Design the upper half of a welded diesel tank that also carries a heater's barrel. Datum: middle of the seam plane, x toward the handle, z up.

- Lower half: flange 730 × 312, corners R50. The seam welder needs 12 mm of flat inside the bolt holes.
- Cart and handle tubes, 19 mm, run along y = ±149. M5 bolts at x = -80, 35, 113 and 221.
- Two saddles stand on a flat at z = 60, covering x = -54 to -37 and 229 to 246, y = ±86. They carry about 12 kg.
- Filler neck: 38 mm spigot, reaching 3 below its seat, 45 mm collar, at (-131, -100). Its 54 mm cap is turned by hand and reaches down to 4 above the seat.
- Grommet holes in 1 mm sheet at z = 60: 14 mm at (21, -30), 24 mm at (281, 65).

Hold at least 7.5 L below the neck's foot, with 1 L of air above. We need 20,000 a year.

The part must be a fuel vessel and a platform at once, so I draw it in one piece from 1.0 mm DC01 steel. At 20,000 a year the draw tools pay. Holes are pierced after drawing, so they stay in place and round.

The main wall is 700 × 262 at the seam, with R40 corners and 2 degrees of slope for the draw. With its 3 mm root radius it leaves 12 mm of flat inside the bolt holes.

A shoulder at 46 carries a deck at 60, 640 × 208, which takes both saddles and both grommets on one flat. The deck's sides slope 35 degrees from upright.

The filler sits on its own pad at 53. The neck's foot is then at 50, 9 mm below the deck's underside, which keeps about 1.2 L of air when the tank is full. About 8.7 L lies below that level. An R36 scallop in the deck leaves about 7 mm round the cap.

CAD program (CadQuery, mm):

```python
"""Tank top."""

from math import radians, sqrt, tan
import cadquery as cq

FUEL_X = 490
TANK_X = 469
TANK_T = 1
WALL_DRAFT = 2
RIM, TUB = (730, 312, 50), (700, 262, 40)
SHOULDER_H = 46
PAD_H = 53
DECK_H = 60
DECK, DECK_SLOPE, PAD = (640, 208, 20), 35, (76, 80, 12)
FILLER, SCALLOP_R = (-131, -100), 36
SCALLOP_FILLET = 8
PICKUP = (FUEL_X - TANK_X, -30)
PICKUP_HOLE = 14
GAUGE, GAUGE_HOLE = (281, 65), 24
NECK_SPIGOT = 38
RAIL_Y = 149  # leaves the seam welder's wheels 12 of flat flange inside the bolt holes
FRAME_BOLT_XS = (389, 504)
HANDLE_BOLT_XS = (582, 690)  # the rear bolt stands clear of the bend
BOLT_HOLE = 6


def rounded(width, height, radius, inset=0):
    """A rounded rectangle, drawn in by the inset."""
    return cq.Sketch().rect(width - 2 * inset, height - 2 * inset).vertices().fillet(radius - inset)


def join(body, feature, radius):
    """Fuse a feature to the body and fillet the seam where their skins meet."""
    skins = [part.val().Shells()[0] for part in (body, feature)]

    def on_seam(edge):
        middle = cq.Vertex.makeVertex(*edge.positionAt(0.5).toTuple())
        return all(skin.distance(middle) < 1e-3 for skin in skins)

    return body.union(feature).edges().filter(on_seam).fillet(radius)


def tub(depth, inset):
    """The form of a drawn tank half: its outside, or its inside one sheet further in."""
    form = (
        cq.Workplane(origin=(0, 0, -10))
        .placeSketch(rounded(*RIM))
        .extrude(10 + TANK_T - inset)
        .union(
            cq.Workplane()
            .placeSketch(rounded(*TUB, inset))
            .extrude(depth - inset, taper=WALL_DRAFT)
        )
    )
    flange = form.faces("|Z").faces(">Z[1]").val()
    form = form.newObject(flange.innerWires()[0].Edges()).fillet(3 + inset)
    return form.edges(">Z").fillet(12 - inset)


def deck_outline(z, grow):
    """The deck's outline at a height, grown outwards, with the scallop round the filler."""
    x, y, r = DECK[0] / 2 + grow, DECK[1] / 2 + grow, DECK[2] + grow
    fx, fy = FILLER
    # from the filler to the centres of the fillets at the scallop's mouth
    reach = SCALLOP_R + SCALLOP_FILLET
    dy = SCALLOP_FILLET - DECK[1] / 2 - fy
    dx = sqrt(reach**2 - dy**2)
    k = (SCALLOP_R - grow) / reach
    return (
        cq.Workplane(origin=(0, 0, z))
        .moveTo(fx + dx, -y)
        .lineTo(x - r, -y)
        .tangentArcPoint((x, r - y), relative=False)
        .lineTo(x, y - r)
        .tangentArcPoint((x - r, y), relative=False)
        .lineTo(r - x, y)
        .tangentArcPoint((-x, y - r), relative=False)
        .lineTo(-x, r - y)
        .tangentArcPoint((r - x, -y), relative=False)
        .lineTo(fx - dx, -y)
        .tangentArcPoint((fx - k * dx, fy + k * dy), relative=False)
        .tangentArcPoint((fx + k * dx, fy + k * dy), relative=False)
        .tangentArcPoint((fx + dx, -y), relative=False)
        .close()
        .val()
    )


def decked_tub(inset):
    """The top half's form, with the filler pad and the deck that the saddles stand on."""
    pad = (
        cq.Workplane(origin=(FILLER[0], FILLER[1] + 12, SHOULDER_H - 16))
        .placeSketch(rounded(*PAD, inset))
        .extrude(PAD_H - SHOULDER_H + 16 - inset, taper=WALL_DRAFT)
    )
    form = join(tub(SHOULDER_H, inset), pad, 3 + inset)
    form = form.edges(">Z").fillet(4 - inset)

    top = DECK_H - inset
    depth = DECK_H - SHOULDER_H + 0.5
    grow = -inset * tan(radians(45 - DECK_SLOPE / 2))
    outlines = [
        deck_outline(top, grow),
        deck_outline(top - depth, grow + depth * tan(radians(DECK_SLOPE))),
    ]
    deck = cq.Workplane(obj=cq.Solid.makeLoft(outlines, True))
    form = join(form, deck, 3 + inset)
    return form.edges(">Z").fillet(6 - inset)


RIM_HOLES = [(x - TANK_X, y) for x in FRAME_BOLT_XS + HANDLE_BOLT_XS for y in (-RAIL_Y, RAIL_Y)]
outside = decked_tub(0)
inside = decked_tub(TANK_T)
holes = (
    cq.Workplane()
    .pushPoints(RIM_HOLES)
    .circle(BOLT_HOLE / 2)
    .moveTo(*FILLER)
    .circle((NECK_SPIGOT + 0.2) / 2)
    .moveTo(*PICKUP)
    .circle(PICKUP_HOLE / 2)
    .moveTo(*GAUGE)
    .circle(GAUGE_HOLE / 2)
    .extrude(DECK_H + 1, both=True)
)

result = outside.cut(inside).cut(holes)
```
